A small cable box rides on the elbow of a robot, and its lid has to keep out splashed coolant to IP54. Design the seal between lid and box.

Measure from the centre of the lid. The lid is flat, 148 × 108 mm with 4 mm corners. The box's rim is the bare edge of 2 mm sheet, 144 × 104 mm over the outside. Four hexagon spacers, 10 mm across flats, stand inside the box at (±46,±35) and carry the lid, so that its underside always stops 2.8 mm above the rim. An M6 screw goes through the lid into each spacer, with a nylon washer under its head that seals the hole.

The lid comes off whenever a lead is changed, and the seal should come away with it. Quantity: 1,500 a year.

The spacers fix the gap at 2.8 mm however hard the screws are turned. A soft closed-cell foam 4 mm thick is then squeezed by 30%, enough to follow a cut sheet edge that is never quite level. An open-cell foam would let the coolant soak through. A hard rubber would need some 4 kN for the same squeeze: the four screws could give that, but the thin lid would bow away from the rim.

The foam is self-adhesive and stays on the lid. It takes the lid's outline, so it can be stuck on by eye, edge to edge.

The window is 128 × 88 mm, which leaves a frame 10 mm wide. The rim presses 2 mm inside its outer edge, and 6 mm of foam remain on the inner side. The spacers stand clear inside the window, so the frame needs no holes. A steel-rule die cuts it in one stroke.

CAD program (FreeCAD, mm):

```python
"""Lid gasket."""

import FreeCAD as App
import Part
from FreeCAD import Vector

WINDOW_CORNER = 3


def rounded_box(width, height, thick, radius):
    """A plate centred on the z axis, standing on z = 0, with rounded upright edges."""
    box = Part.makeBox(width, height, thick, Vector(-width / 2, -height / 2, 0))
    upright = [e for e in box.Edges if e.BoundBox.ZLength > thick / 2]
    return box.makeFillet(radius, upright)


BOX_LONG = 144
BOX_ACROSS = 104
FOAM = 4

thick = FOAM

piece = rounded_box(BOX_LONG + 4, BOX_ACROSS + 4, thick, 4)
window = rounded_box(BOX_LONG - 16, BOX_ACROSS - 16, thick, WINDOW_CORNER)

result = piece.cut(window)
Part.show(result)
```
